Design the long member that, used as a pair, forms the upper arm of a small robot. It spans 199.5 mm between two sheet end plates, 2 and 1.5 mm thick, each with M4 clearance holes for it at 12 mm from the arm's mid-plane and 7 mm above and below its centre line. Cables run along the mid-plane and need the first 8.5 mm to each side, while a lip on each end plate passes over the member from 13 mm above the centre line. Users must be able to fix sensors anywhere along the outside with M4 nuts. At stall the pair carries 5.88 N m of vertical bending. At 4,000 pieces a year, mass counts because a servo lifts it.

"Anywhere along the outside" asks for a continuous slot, and standard slot profile already has one. I take 10 × 20 mm profile in 6063-T6, sawn to 199.5 mm and anodised, so there is no shape to machine.

It stands on edge, with the 20 mm side upright against the lifting load. Each piece takes 2.94 N m; with a second moment of about 5,000 mm⁴ the stress is 2,940 × 10/5,000 = 6 MPa. Strength is no concern, and the slot costs nothing that matters.

The slot is 6.2 mm wide for drop-in M4 nuts and faces outwards. The inner face lies 9 mm from the mid-plane, clear of the cables.

The profile's two 3.3 mm cores are 14 mm apart and match the end plates' holes. Tapped M4 to 11 mm at both ends, they take 10 mm screws straight through the plates, without brackets or nuts.

CAD program (OpenSCAD, mm):

```openscad
// Rail, along x from one end. y = z = 0 is its own centre line; the arm's mid-plane lies 14 mm from it, toward +y.

$fn = 96;
eps = 0.01;

RAIL_L = 199.5;
RAIL_W = 10;
RAIL_H = 20;
RAIL_Y = 14;
RAIL_SLOT = 6.2;
RAIL_CAVITY = 11;
RAIL_LIP = 1.5;
RAIL_FLOOR = 6;
RAIL_CORNER = 2;
CORE_Y = 12;
CORE_Z = 7;
CORE_D = 3.3;
CORE_THREAD = 11;
SIDES = [1, -1];

// Corners on the +y side, followed by their mirror images.
function both(corners) = concat(
    corners,
    [for (i = [len(corners) - 1 : -1 : 0]) [corners[i][0], -corners[i][1]]]
);

// Across the rail, the slot facing -y.
module rail_section() {
    face = -RAIL_W / 2;
    mouth = RAIL_SLOT / 2;
    cavity = RAIL_CAVITY / 2;

    difference() {
        offset(r = RAIL_CORNER)
            square([RAIL_W - 2 * RAIL_CORNER, RAIL_H - 2 * RAIL_CORNER], center = true);

        polygon(both([
            [face + RAIL_FLOOR, 2.4],
            [face + RAIL_LIP + 1.3, cavity],
            [face + RAIL_LIP, cavity],
            [face + RAIL_LIP, mouth],
            [face + 0.4, mouth],
            [face - eps, mouth + 0.4 + eps]
        ]));

        // centre line in the slot's floor
        polygon([
            [face + RAIL_FLOOR - eps, 0.4 + eps],
            [face + RAIL_FLOOR - eps, -0.4 - eps],
            [face + RAIL_FLOOR + 0.4, 0]
        ]);

        for (k = SIDES)
            translate([RAIL_Y - CORE_Y, k * CORE_Z])
                circle(d = CORE_D);
    }
}

module rail_taps() {
    for (x = [-eps, RAIL_L - CORE_THREAD], k = SIDES)
        translate([x, RAIL_Y - CORE_Y, k * CORE_Z])
            rotate([0, 90, 0])
                cylinder(d = 4, h = CORE_THREAD + eps);
}

module rail() {
    difference() {
        rotate([90, 0, 90])
            linear_extrude(height = RAIL_L)
                rail_section();
        rail_taps();
    }
}

rail();
```
